The tool of a gantry robot hangs on this part, which rides up and down past a fixed cover. Heights are forward from the axis's back; positions along and across are from the part's own middle, along being positive upward and across positive to the left, seen from the front.

- Behind: a driven block, 44 mm wide, face at height 55, from 65 mm below the middle to 23.5 above. M3 threads 13.5 off centre at -33, -19 and -3; 4 mm pins at (-4, 7) and (-26, -7), along and across.
- The fixed cover runs right through: 58 mm wide, heights 58.5 to 63.5.
- Tool plate: four M5, 54 along by 50 across; 4 mm pins at (18, -25) and (-18, 25). It must bear on metal in front of a plastic hood whose face is at height 74.
- The hood is held by two M3 screws from each side, 4 mm above and below the middle, at height 67.
- Fixed sensors begin 33 mm off centre.
- Tool 3 kg; peak thrust 2,040 N along the travel.

Build rate: 200 a year.

The part has to hold a tool in front of a cover and a driven block behind it, so it wraps round the cover. It is milled from 6061-T6. The tunnel is undercut with a T-slot cutter through a 35 mm opening in the front, which also lets a key reach the screws inside.

The tunnel clears the cover by 0.5 mm all round. This leaves a 3 mm base and 3 mm side walls, within 32.5 mm of the centre. Six countersunk M3 hold the base. Peak thrust goes through two dowels: 1,020 N on 4 x 3 mm is 85 MPa.

The front flanges are 6 mm thick and carry four pads, 21 x 14 mm, up to height 74.5. They stand 0.5 mm proud of the hood, so the tool plate bears on metal. The M5 threads are 6.5 mm deep and blind, so no screw can reach the cover.

The length of 86 mm takes both pad rows with some margin. Two M3 threads in each side hold the hood.

The part in CadQuery (millimetres):

```python
"""Z carriage."""

import cadquery as cq

PITCH = {3: 0.5, 5: 0.8}
TAP_DRILL = {3: 2.5, 5: 4.2}
CLEARANCE = {3: 3.4}
SUNK_HEAD = {3: 6.72}  # ISO 10642: head
DOWEL_D = 4
SLIDING = 4.02


def row(pitch, count):
    return [(k - (count - 1) / 2) * pitch for k in range(count)]


def grid(xs, ys):
    return [(x, y) for y in ys for x in xs]


def both_sides(half):
    """A symmetric outline from its right half."""
    return [*half, *[(-x, y) for x, y in reversed(half)]]


BLOCK_TOP = 55

# Z carriage
LENGTH, HALF, OPENING, TOP, GAP = 86, 32.5, 17.5, 70, 0.5
PAD_LENGTH, PAD_WIDTH, PAD_R, PAD_TOP = 21, 14, 1.5, 74.5
PAD_PLACES = grid(row(50.5, 2), row(50, 2))

# Tunnel for the Z cover
TUNNEL_HALF = 29 + GAP
TUNNEL_FLOOR = 58.5 - GAP
TUNNEL_ROOF = 63.5 + GAP

SLIDER_SCREWS, SLIDER_DOWELS = grid((-33, -19, -3), row(27, 2)), [(-4, 7), (-26, -7)]
SIDE_SCREWS = [(x, 67) for x in row(8, 2)]


def tapped(body, mouth, places, d, depth):
    """Blind tapped holes, with the tap drill running on below the thread."""
    return (
        body.copyWorkplane(mouth)
        .pushPoints(places)
        .hole(d, depth)
        .pushPoints(places)
        .hole(TAP_DRILL[d], depth + 3 * PITCH[d])
    )


section = both_sides(
    [
        (HALF, BLOCK_TOP),
        (HALF, TOP),
        (OPENING, TOP),
        (OPENING, TUNNEL_ROOF),
        (TUNNEL_HALF, TUNNEL_ROOF),
        (TUNNEL_HALF, TUNNEL_FLOOR),
    ]
)
carriage = cq.Workplane("YZ").polyline(section).close().extrude(LENGTH / 2, both=True)

pad = (
    cq.Workplane("XY", origin=(0, 0, TOP))
    .rect(PAD_LENGTH, PAD_WIDTH)
    .extrude(PAD_TOP - TOP)
    .edges("|Z")
    .fillet(PAD_R)
)
for x, y in PAD_PLACES:
    carriage = carriage.union(pad.translate((x, y, 0)))

# tool: blind, so that no screw or pin reaches the cover
pad_face = cq.Workplane("XY", origin=(0, 0, PAD_TOP))
carriage = tapped(carriage, pad_face, grid(row(54, 2), row(50, 2)), 5, 6.5)

# tool dowels
tool_dowels = [(18, -25), (-18, 25)]
carriage = (
    carriage.copyWorkplane(pad_face)
    .pushPoints(tool_dowels)
    .hole(DOWEL_D, 6)
    .pushPoints(tool_dowels)
    .hole(DOWEL_D - 0.2, 6.5)
)

# block screws and block dowels
carriage = (
    carriage.copyWorkplane(cq.Workplane("XY", origin=(0, 0, TUNNEL_FLOOR)))
    .pushPoints(SLIDER_SCREWS)
    .cskHole(CLEARANCE[3], SUNK_HEAD[3], 90)
    .pushPoints(SLIDER_DOWELS)
    .hole(SLIDING)
)

# caps
carriage = tapped(carriage, cq.Workplane("XZ", origin=(0, -HALF, 0)), SIDE_SCREWS, 3, 7)
carriage = tapped(
    carriage,
    cq.Workplane("ZX", origin=(0, HALF, 0)),
    [(z, x) for x, z in SIDE_SCREWS],
    3,
    7,
)

result = carriage
```
